Guide block and ball nut in one, 1,500 a year. Datum: mid-length x = 0, centreline y = 0, rail base z = 0. Both ends are alike under a half turn.

- Rail: channel 34.5 wide, floor z 6, corners R5. Loaded 3 mm balls at y ±16.9, z 13.5.
- End caps at x ±23 return these balls at y ±10.7. M2 screws at (y, z) ±14, 18 and -9, 21.5; 1.9 mm pegs at ±7.5, 9.5.
- Screw: 8 mm, z 15.5, right-hand lead 2; 1.2 mm balls on an 8.3 circle, one-turn circuits at x ±2 and ±7.
- Crossover pieces: one 7.9 x 9.9 from below, top at z 12.2, under a 19 x 19 x 0.8 plate at z 9.2, held by M2 screws at (x, y) 3, 7 and -3, -7; one obround 6.9 x 4.9 from each end, centred at z 20.5, reaching x ±4.5.
- Payload: 10 kg, four M4 on 30 x 25 at z 26; two M3 for a switch flag.
- Thrust 450 N, peak 1,360 N.
- No thread grinder.

Tracks and nut need a hard surface, tapped holes a soft one. So the body is 16MnCr5, case-hardened with its threads plugged. It is sawn from flat bar, bored and threaded on the lathe, and milled round that bore. After hardening, tracks and pads are ground from the nut, and the nut is lapped, which replaces thread grinding.

At 33 mm wide it clears the channel by 0.75 mm a side. Chamfers of 3 mm clear the corner radii, and the underside lies 1 mm above the floor.

The thread takes only the middle 20 mm; beyond it the bore opens to 10 mm. The 3.3 mm return bores leave 2.9 mm of steel to the tracks. Chamfered mouths spare the balls a step where they leave the caps.

On top, four pads stand 0.3 mm proud, so only small areas need grinding flat. A cross groove 15 wide and 1 deep holds the M3 flag threads.

The model, in CadQuery:

```python
"""Carriage body."""

import math
import cadquery as cq

PITCH = {2: 0.4, 2.5: 0.45, 3: 0.5, 4: 0.7}
DRILL_POINT = 140
LEAD_IN = 0.3
EDGE = 0.4
FLOOR_R = 0.5  # in the corners of recesses in hardened pieces
GUIDE_BALL_D = 3
TRACK_Y, TRACK_Z = 16.9, 13.5
TRACK_PLAY = 0.002  # taken up by the grade of ball, here and in the nut
TRACK_D = GUIDE_BALL_D + 2 * TRACK_PLAY
MOUTH_W, MOUTH_DEPTH, RELIEF_W, RELIEF_DEPTH = 3.2, 0.8, 1.6, 1.65  # reliefs on both sides of the lands, from the ball's centre
TURN_R, WAY_D = 3.1, 3.3  # the turns and the return bore
RETURN_Y = TRACK_Y - 2 * TURN_R
TRACKS, RETURNS = [(TRACK_Y, TRACK_Z), (-TRACK_Y, TRACK_Z)], [(RETURN_Y, TRACK_Z), (-RETURN_Y, TRACK_Z)]
AXIS_Z = 15.5
LEAD = 2
NUT_BALL_D, BALL_CIRCLE_D = 1.2, 8.3
GROOVE_R, CONTACT_ANGLE, GROOVE_PLAY = 0.66, 45, 0.002  # a gothic arch in screw and nut
BODY_L, BODY_W, BODY_Z, BODY_TOP, BODY_CHAMFER = 46, 33, 7, 26, 3
PAD_W, PAD_H, CROSS_W, CROSS_H = 8, 0.3, 15, 1
LOAD_PITCH, LOAD_SPAN, LOAD_M, LOAD_DEPTH = 30, 25, 4, 6  # payload face: 4 x M4 on 30 x 25
FLAG_M, FLAG_DEPTH = 3, 4
NUT_BORE_D, NUT_L, NUT_RELIEF_D = 8.5, 20, 10
POCKET_W, POCKET_L, POCKET_R, POCKET_TOP = 8, 10, 2, 12.2  # from below, for the deflector of the inner circuits
END_POCKET_W, END_POCKET_H, END_POCKET_X, END_POCKET_Z = 7, 5, 4.5, AXIS_Z + 5  # from each end face, for an end deflector
KEEPER_W = 19
KEEPER_R = 3
KEEPER_Z = 9.2
KEEPER_HOLES = [(3, 7), (-3, -7)]
KEEPER_DEPTH = 3.8
CAP_M = 2
CAP_DEPTH = 4.3
CAP_HOLES = [(14, 18), (-14, 18)]
HOLD_AT = (-9, 21.5)
PEG_HOLE_D = 2
PEG_HOLE_L = 2
PEGS = [(7.5, 9.5), (-7.5, 9.5)]


def across(x, way=1):
    """The plane across the rail at x that looks along way. Its x and y are the product's y (times way) and z."""
    return cq.Plane(origin=(x, 0, 0), xDir=(0, way, 0), normal=(way, 0, 0))


def on_axis(x, way=1):
    """The plane across the screw at x that looks along way, with its x pointing down."""
    return cq.Plane(origin=(x, 0, AXIS_Z), xDir=(0, 0, -1), normal=(way, 0, 0))


def place(tool, plane, points):
    """Copies of a cutter at points of a plane."""
    shape = tool.val()
    return cq.Workplane(plane).pushPoints(points).eachpoint(lambda loc: shape.moved(loc), True)


def drill_depth(m, depth):
    return depth + 1.5 * PITCH[m] + 0.05


def blind_hole(d, depth, mouth=0.0, opened=None):
    """Cutter for a drilled hole below z = 0, with the drill's point and a chamfered mouth. opened: diameter and depth of its tapped or reamed part."""
    top = opened[0] / 2 if opened else d / 2
    upper = [(top + mouth, 0), (top, -mouth)] if mouth else [(top, 0)]
    step = [(top, -opened[1]), (d / 2, -opened[1])] if opened else []
    point = d / 2 / math.tan(math.radians(DRILL_POINT / 2))
    return (
        cq.Workplane("XZ")
        .polyline([(0, 0), *upper, *step, (d / 2, -depth), (0, -depth - point)])
        .close()
        .revolve(360, (0, 0), (0, 1))
    )


def tapped_hole(m, depth, mouth=0.0):
    return blind_hole(m - PITCH[m], drill_depth(m, depth), mouth, (m, depth))


def lead_in(d, size=LEAD_IN):
    """Cutter for the chamfer at the mouth of a bore below z = 0."""
    return (
        cq.Workplane("XZ")
        .polyline([(0, 0), (d / 2 + size, 0), (d / 2 - size, -2 * size), (0, -2 * size)])
        .close()
        .revolve(360, (0, 0), (0, 1))
    )


def arch_centre(ball_d, radius, play):
    """How far the centre of a gothic arch's arc lies from the ball's: in depth, and sideways."""
    shift = radius - ball_d / 2 - play
    return shift * math.cos(math.radians(CONTACT_ANGLE)), shift * math.sin(math.radians(CONTACT_ANGLE))


def gothic_arches(ball_d, radius, play):
    """Two grooves face to face, of two arcs each: the ball touches all four at the contact angle."""
    deep, aside = arch_centre(ball_d, radius, play)
    root = math.sqrt(radius**2 - aside**2) - deep
    side = math.sqrt(radius**2 - deep**2) - aside
    x, y = radius * math.sqrt(0.5) - deep, radius * math.sqrt(0.5) - aside
    return (
        cq.Workplane("XZ", origin=(BALL_CIRCLE_D / 2, 0, 0))
        .moveTo(root, 0)
        .threePointArc((x, y), (0, side))
        .threePointArc((-x, y), (-root, 0))
        .threePointArc((-x, -y), (0, -side))
        .threePointArc((x, -y), (root, 0))
        .close()
    )


def tracks():
    """Cutter for both rows' tracks in the carriage: of the round, only the four lands between the reliefs are left."""
    return (
        cq.Workplane(across(-BODY_L / 2))
        .pushPoints(TRACKS).circle(TRACK_D / 2).extrude(BODY_L)
        .pushPoints(TRACKS).rect(2 * MOUTH_DEPTH, MOUTH_W).extrude(BODY_L)
        .pushPoints(TRACKS).rect(2 * RELIEF_DEPTH, RELIEF_W).extrude(BODY_L)
    )


def groove_turn():
    """Cutter for one right-hand turn of the ball groove in the nut, about z."""
    path = cq.Wire.makeHelix(LEAD, LEAD, BALL_CIRCLE_D / 2)
    return gothic_arches(NUT_BALL_D, GROOVE_R, GROOVE_PLAY).sweep(path, isFrenet=True)


def block():
    """The carriage's outline across the rail, over its length; its lower corners clear the channel's radii."""
    half = BODY_W / 2
    return (
        cq.Workplane(across(-BODY_L / 2))
        .polyline([
            (LEAD_IN - half, BODY_TOP),
            (-half, BODY_TOP - LEAD_IN),
            (-half, BODY_Z + BODY_CHAMFER),
            (BODY_CHAMFER - half, BODY_Z),
            (half - BODY_CHAMFER, BODY_Z),
            (half, BODY_Z + BODY_CHAMFER),
            (half, BODY_TOP - LEAD_IN),
            (half - LEAD_IN, BODY_TOP),
        ])
        .close()
        .extrude(BODY_L)
    )


def end_pocket():
    """Cutter for an end deflector's pocket, from its floor on z = 0."""
    return (
        cq.Workplane("XY")
        .center(0, END_POCKET_Z)
        .slot2D(END_POCKET_W, END_POCKET_H)
        .extrude(BODY_L / 2)
        .faces("<Z")
        .edges()
        .fillet(FLOOR_R)
    )


body = (
    block()
    .cut(tracks())
    .cut(cq.Workplane(across(-BODY_L / 2)).pushPoints(RETURNS).circle(WAY_D / 2).extrude(BODY_L))
    .cut(cq.Workplane(on_axis(-BODY_L / 2)).circle(NUT_BORE_D / 2).extrude(BODY_L))
)

# four pads and the cross groove
top = cq.Plane(origin=(0, 0, BODY_TOP))
load_holes = [(x * LOAD_PITCH / 2, y * LOAD_SPAN / 2) for x in (-1, 1) for y in (-1, 1)]
flag_holes = [(0, -LOAD_SPAN / 2), (0, LOAD_SPAN / 2)]
body = (
    body
    .cut(cq.Workplane(top).rect(BODY_L, BODY_W - 2 * PAD_W).extrude(-PAD_H))
    .cut(cq.Workplane(top).rect(CROSS_W, BODY_W).extrude(-CROSS_H))
    .cut(place(tapped_hole(LOAD_M, LOAD_DEPTH, 0.1), top, load_holes))
    .cut(place(tapped_hole(FLAG_M, FLAG_DEPTH, EDGE), cq.Plane(origin=(0, 0, BODY_TOP - CROSS_H)), flag_holes))
)

# end faces
for way in (1, -1):
    axis = on_axis(way * BODY_L / 2, way)
    end = across(way * BODY_L / 2, way)
    body = (
        body
        .cut(cq.Workplane(axis).circle(NUT_RELIEF_D / 2).extrude(-(BODY_L - NUT_L) / 2))
        .cut(place(lead_in(NUT_RELIEF_D), axis, [(0, 0)]))
        .cut(place(tapped_hole(CAP_M, CAP_DEPTH), end, [*CAP_HOLES, HOLD_AT]))
        .cut(place(blind_hole(PEG_HOLE_D, PEG_HOLE_L, LEAD_IN), end, PEGS))
        # the balls meet no step as they leave a turn
        .cut(place(lead_in(GUIDE_BALL_D), end, TRACKS))
        .cut(place(lead_in(WAY_D), end, RETURNS))
    )

turns = [(0, 0, x) for x in range(-(NUT_L + LEAD) // 2, NUT_L // 2, LEAD)]
body = body.cut(place(groove_turn(), on_axis(0), turns))

# pockets for the end deflectors
for way in (1, -1):
    body = body.cut(place(end_pocket(), across(way * END_POCKET_X, way), [(0, 0)]))

# the deflector's pocket under its keeper
keeper_pocket = (
    cq.Workplane("XY", origin=(0, 0, BODY_Z))
    .rect(KEEPER_W + 2 * FLOOR_R, KEEPER_W + 2 * FLOOR_R)
    .extrude(KEEPER_Z - BODY_Z)
    .edges("|Z")
    .fillet(KEEPER_R + FLOOR_R)
    .faces(">Z")
    .edges()
    .fillet(FLOOR_R)
)
deflector_pocket = (
    cq.Workplane("XY", origin=(0, 0, KEEPER_Z))
    .rect(POCKET_W, POCKET_L)
    .extrude(POCKET_TOP - KEEPER_Z)
    .edges("|Z")
    .fillet(POCKET_R)
)
# seen from below, y is reversed
below = cq.Plane(origin=(0, 0, KEEPER_Z), xDir=(1, 0, 0), normal=(0, 0, -1))
body = (
    body
    .cut(keeper_pocket)
    .cut(deflector_pocket)
    .cut(place(tapped_hole(CAP_M, KEEPER_DEPTH), below, [(x, -y) for x, y in KEEPER_HOLES]))
)

result = body
```
